In our impact wrench a rotating hammer is drawn back by cams, then thrown forward to strike the output anvil twice per turn, in either direction. Sizes are from its front face at rest.

- Spindle: 19.96 mm diameter. Two 6.35 mm balls in its V grooves (radius 10, lead 36) drive the hammer and stop it forward; they rest at 14.5. They must drop in from the front with the hammer held back.
- Travel: 11.5 back, where a 26 mm spindle collar, 40.5 behind the face, stops it.
- Anvil: two opposite arms 14 wide, radius 24.5, reaching 6 in; hub radius 14.
- Spring: 35.2 inside, 47.2 outside, up to 1,345 N, on a 34.6 x 47.4 x 1.8 seat. Twenty-four 5 mm balls at radius 20.5, centred at 13.7, run between seat and hammer.
- Case: 60 mm inside.

Peak blow 600 N m. Greased. 60,000 a year.

At 600 N m the two arms share the blow, at about 18.5 mm from the axis, so each contact takes 600 / (2 × 0.0185) = 16 kN. That needs a hard skin on a tough core: 16MnCr5, forged, turned, milled, case hardened to 59 HRC and ground in the bore.

The outside is 58 mm, nearly all that the case allows, because inertia grows with the fourth power of the radius. Two lugs stand in a front pocket 6.8 mm deep. Their flanks lie parallel to the arms at contact, so they strike on a face and not on an edge. R3.2 fillets join them to a 3 mm rim.

The 20.04 mm bore has two V ramps, open to the front for the balls. An annular well from the rear, 34 to 48 mm across, takes the seat and 22 mm of spring; a groove 0.8 mm deep in its floor guides the thrust balls. The hub ends at 29 mm and meets the collar after 11.5 mm.

CAD program (FreeCAD, mm):

```python
"""Hammer."""

import FreeCAD as App
import Part
from FreeCAD import Vector
import math

ARM_W = 14
HAMMER_X, HAMMER_L, HAMMER_R, HAMMER_BORE = -102, 40, 29, 20.04
LUG_H, LUG_R, LUG_CORNER, SKIRT_R, LUG_FILLET, LUG_ROOT, STRIKE = 6.8, 16, 1, 26, 3.2, 0.5, 37  # STRIKE: from a lug's middle to the arm that it touches, flank on flank
WELL_R, WELL_Z, HUB_Z, RACE_DEPTH = (17, 24), 12, 29, 0.8
THRUST_BALL = 5
RACE_R = sum(WELL_R) / 2
CAM_R = 10
CAM_LEAD = 36
CAM_X = -87.5
CAM_GROOVE = 3.25
RACE_X = HAMMER_X + WELL_Z - RACE_DEPTH + THRUST_BALL / 2

ORIGIN = Vector(0, 0, 0)
Z_AXIS = Vector(0, 0, 1)


def upright_edges(shape, r_min, r_max):
    """The edges at half the lug's height whose middle lies between two radii."""
    edges = []
    for edge in shape.Edges:
        c = edge.CenterOfMass
        if abs(c.z - LUG_H / 2) < 0.1 and r_min < math.hypot(c.x, c.y) < r_max:
            edges.append(edge)
    return edges


def arm_room():
    """The hammer's front pocket, between its two lugs."""
    apex = ARM_W / 2 / math.sin(math.radians(STRIKE))
    far_x = apex + 40 * math.cos(math.radians(STRIKE))
    far_y = 40 * math.sin(math.radians(STRIKE))
    outline = Part.makePolygon([Vector(apex, 0, 0), Vector(far_x, -far_y, 0), Vector(far_x, far_y, 0), Vector(apex, 0, 0)])
    wedge = Part.Face(outline).extrude(Vector(0, 0, LUG_H))
    # the core's seam is turned away from the lug
    core = Part.makeCylinder(LUG_R, LUG_H).rotated(ORIGIN, Z_AXIS, 90)
    lug = wedge.cut(core)
    lug = lug.makeFillet(LUG_CORNER, upright_edges(lug, LUG_R - 0.1, LUG_R + 0.1))

    room = Part.makeCylinder(SKIRT_R, LUG_H).cut(lug).cut(lug.rotated(ORIGIN, Z_AXIS, 180))
    room = room.makeFillet(LUG_FILLET, upright_edges(room, SKIRT_R - 0.1, SKIRT_R + 0.1))
    top = max(room.Faces, key=lambda f: f.CenterOfMass.z)
    return room.makeFillet(LUG_ROOT, top.Edges)


apex = CAM_X - HAMMER_X
helix = Part.makeHelix(CAM_LEAD, CAM_LEAD / 4 + 0.5, CAM_R)
helix.rotate(ORIGIN, Vector(1, 1, 0), 180)  # starts on +Y and runs down towards +X
helix.translate(Vector(0, 0, apex))

groove_h = CAM_GROOVE * math.hypot(1, CAM_LEAD / (2 * math.pi * (CAM_R + 1)))
ellipse = Part.Ellipse(
    Vector(0, CAM_R, apex + groove_h), Vector(0, CAM_R - CAM_GROOVE, apex), Vector(0, CAM_R, apex)
)
crown = Part.ArcOfEllipse(ellipse, -math.pi / 2, math.pi / 2).toShape()
sides = Part.makePolygon([
    Vector(0, CAM_R - CAM_GROOVE, apex),
    Vector(0, CAM_R - CAM_GROOVE, apex - 8),
    Vector(0, CAM_R + CAM_GROOVE, apex - 8),
    Vector(0, CAM_R + CAM_GROOVE, apex),
])
ramp = helix.makePipeShell([Part.Wire([crown] + sides.Edges)], True, True)

race = Part.makeTorus(RACE_R, THRUST_BALL / 2, Vector(0, 0, RACE_X - HAMMER_X))

profile = [(HAMMER_BORE / 2, 0), (HAMMER_R - 1, 0), (HAMMER_R, 1), (HAMMER_R, HAMMER_L - 1), (HAMMER_R - 1, HAMMER_L), (WELL_R[1], HAMMER_L), (WELL_R[1], WELL_Z),
           (WELL_R[0], WELL_Z), (WELL_R[0], HUB_Z), (HAMMER_BORE / 2 + 1, HUB_Z), (HAMMER_BORE / 2, HUB_Z - 1)]
points = [Vector(r, 0, z) for r, z in profile]
hammer = Part.Face(Part.makePolygon(points + points[:1])).revolve(ORIGIN, Z_AXIS, 360)
hammer = hammer.cut(race).cut(arm_room())
for flank in (ramp, ramp.mirror(ORIGIN, Vector(1, 0, 0))):  # two V ramps, open to the front
    for turn in (0, 180):
        hammer = hammer.cut(flank.rotated(ORIGIN, Z_AXIS, turn))

result = hammer.removeSplitter()
Part.show(result)
```
